Through the 8 mm slot of a rodless air cylinder, one part carries the piston's thrust, 1,005 N either way, to a fork on the table; 1,500 are needed a year. With x along the bore from the piston's middle, v outward along the slot from the bore's axis and u across, the piston offers a channel 15 mm wide with 5 mm cross holes at x ±11, v 11.5; an inner band dips below with its lips at v 5, curving up at 77 mm radius, and a plastic guide's 2.4 mm web lies at u 0, beyond x ±16.1 and below v 16. Outside, the barrel's face is at v 32.5, a lifted cover band 19 mm wide has its legs down to v 39, and the fork, 40.08 mm wide along x and 8 mm thick, leans 50° from v toward u, from its lower edge at u 13, v 39.

The thrust leaves about 16 mm beside the slot, so the blade is twisted as well as bent, and the lug meets its fork with a knock at each reversal. I mill the driver from heat-treated 42CrMo4 and blacken it.

The foot is 14.8 mm wide in the channel and is held by two 5 mm pins. Its underside is arched 1 mm clear of the band's lips. The blade is 6.8 mm thick, 0.6 mm off each slot wall. Where the slit leaves 32 mm of its length, the twist gives 3.5 × 16,100 N mm / (32 × 6.8²) = 38 MPa.

The arm has to leave between barrel and cover band. It runs from v 33.3 to 38, which is 0.8 mm over the barrel and 1 mm under the legs. Past the band's edge it rises into a lug 40 mm long, with 0.08 mm of play in the fork. A slit 2.5 mm wide round foot and ends takes the plastic guide's web.

The part in CadQuery (millimetres):

```python
"""Driver. Its foot is pinned in the piston. Its blade reaches through the slot, and its arm leaves under the cover band's edge, to a lug in the yoke's fork."""

import math

import cadquery as cq

BORE = 40
FACE_V = 32.5  # the sloping face in which the slot opens
BAND_BACK = 22.5
BAND_LIP_TOP = 25
BAND_DIP, BAND_DIP_HALF = 20, 78
COVER_LEG_H = 2.5
COVER_LIFT = 9
DRIVER_PIN_D = 5
DRIVER_PIN_X = 11
DRIVER_PIN_Z = 11.5
DRIVER_L, DRIVER_FOOT_W, DRIVER_FOOT_TOP, BLADE_T = 40, 14.8, 17.5, 6.8
DRIVER_CLEAR = 1  # the steel stays this far from the lips of both bands
ARM_BOTTOM, ARM_TOP = FACE_V + 0.8, FACE_V + COVER_LIFT - COVER_LEG_H - DRIVER_CLEAR
LUG_U, LUG_TOP = (10.7, 19.5), 43.4
SLIT_W, SLIT_DEPTH, SLIT_TOP, SLIT_R = 2.5, 4, 16.1, 2  # round the driver's foot and ends, for the band guide's web


def s_radius(run, rise):
    """Radius of the two equal arcs that shift a band by rise over run."""
    return (run**2 + rise**2) / (4 * rise)


DIP_R = s_radius(BAND_DIP_HALF, BAND_DIP)
BAND_MID = (BORE / 2 + BAND_BACK) / 2
DIP_CENTRE = BAND_MID - BAND_DIP + DIP_R
DRIVER_ARC_R = DIP_CENTRE - (BAND_LIP_TOP - BAND_DIP + DRIVER_CLEAR)


def driver_outline(play=0):
    """From the side, in (x, v); its foot is arched to clear the sealing band."""
    half, radius = DRIVER_L / 2 + play, DRIVER_ARC_R + play
    corner = DIP_CENTRE - math.sqrt(radius**2 - half**2)
    return (
        cq.Workplane("XZ")
        .moveTo(-half, corner)
        .threePointArc((0, DIP_CENTRE - radius), (half, corner))
        .lineTo(half, LUG_TOP)
        .lineTo(-half, LUG_TOP)
        .close()
    )


def slit_floor():
    """What the slit leaves of the driver's middle plane."""
    return (
        cq.Workplane("XZ", origin=(0, 0, SLIT_TOP))
        .rect(DRIVER_L - 2 * SLIT_DEPTH, LUG_TOP, centered=(True, False))
        .extrude(SLIT_W, both=True)
        .edges("|Y").edges("<Z")
        .fillet(SLIT_R)
    )


foot, blade = DRIVER_FOOT_W / 2, BLADE_T / 2
driver = (
    cq.Workplane("YZ")
    .polyline([
        (-foot, 0), (foot, 0), (foot, DRIVER_FOOT_TOP), (blade, DRIVER_FOOT_TOP), (blade, ARM_BOTTOM), (LUG_U[1], ARM_BOTTOM), (LUG_U[1], LUG_TOP),
        (LUG_U[0], LUG_TOP), (LUG_U[0], ARM_TOP), (-blade, ARM_TOP), (-blade, DRIVER_FOOT_TOP), (-foot, DRIVER_FOOT_TOP),
    ])
    .close()
    .extrude(DRIVER_L / 2, both=True)
    .intersect(driver_outline().extrude(LUG_U[1], both=True))
)
pins = (
    cq.Workplane("XZ")
    .pushPoints([(-DRIVER_PIN_X, DRIVER_PIN_Z), (DRIVER_PIN_X, DRIVER_PIN_Z)])
    .circle(DRIVER_PIN_D / 2)
    .extrude(LUG_U[1], both=True)
)
slit = driver_outline(1).extrude(SLIT_W / 2, both=True).cut(slit_floor())

result = driver.cut(pins).cut(slit)
```
